A glass condenser is open at the top until its cooling coil has been put in and sealed. Your piece then closes it for good.

Datum is the condenser's open edge, on its axis. The jacket there is borosilicate 3.3 tube, 40 mm outside with a 1.6 mm wall. The top of the coil's highest tube runs 14 mm below the datum. Above it you have 100 mm.

Solvent boils below, so the condenser must always stay open to the air: provide a passage of at least 5 mm, narrow enough to keep draughts out. Any solvent that condenses up here has to run back down. Users lift the condenser by its jacket, so the piece bears only its own weight and the odd knock. It gets oven dried and at times sterilised at 121 °C. We fit six to a unit and build 300 units a year.

The piece is fused to borosilicate 3.3, so it has to be the same glass, with the same 40 mm outside and 1.6 mm wall. Then both edges soften together at the seam. It is drawn down from tube at the lamp and annealed after fusing.

The first 8 mm are straight, which keeps the flame and the seam away from the curve. A 15 mm shoulder radius follows. From there the roof rises at 1 in 3 toward the middle, so condensed solvent runs to the wall and back down.

In the middle stands the vent, a tube 10 mm outside with a 6.8 mm bore. It is open at the top and about 30 mm long, which slows draughts yet can't build up pressure. A 3 mm radius joins it to the roof, so a knock doesn't meet a sharp corner. The whole piece is 54 mm high.

The model, in CadQuery:

```python
"""Condenser dome. The datum, the condenser's open edge, is at z = 203; the vent points up."""

import cadquery as cq

JACKET_R = 20
JACKET_WALL = 1.6
JACKET_H = 226
VENT_R = 5
VENT_TOP = 257
DOME_Z = 203


def dome_glass():
    r, w = JACKET_R, JACKET_WALL
    outer = [(r, DOME_Z), (r, JACKET_H - 4), (VENT_R, JACKET_H + 1), (VENT_R, VENT_TOP)]
    inner = [(r - w, DOME_Z), (r - w, JACKET_H - 5.2), (VENT_R - w, JACKET_H - 0.2), (VENT_R - w, VENT_TOP)]

    # wall section as (r, z), with rounded shoulder and neck
    section = cq.Sketch().polygon([*outer, *reversed(inner), outer[0]])
    for corner, radius in [(outer[1], 15), (outer[2], 3), (inner[1], 15 - w), (inner[2], 3 + w)]:
        section = (
            section.reset()
            .vertices(cq.selectors.NearestToPointSelector((*corner, 0)))
            .fillet(radius)
        )

    return cq.Workplane("XZ").placeSketch(section.reset()).revolve(360, (0, 0, 0), (0, 1, 0))


result = dome_glass()
```
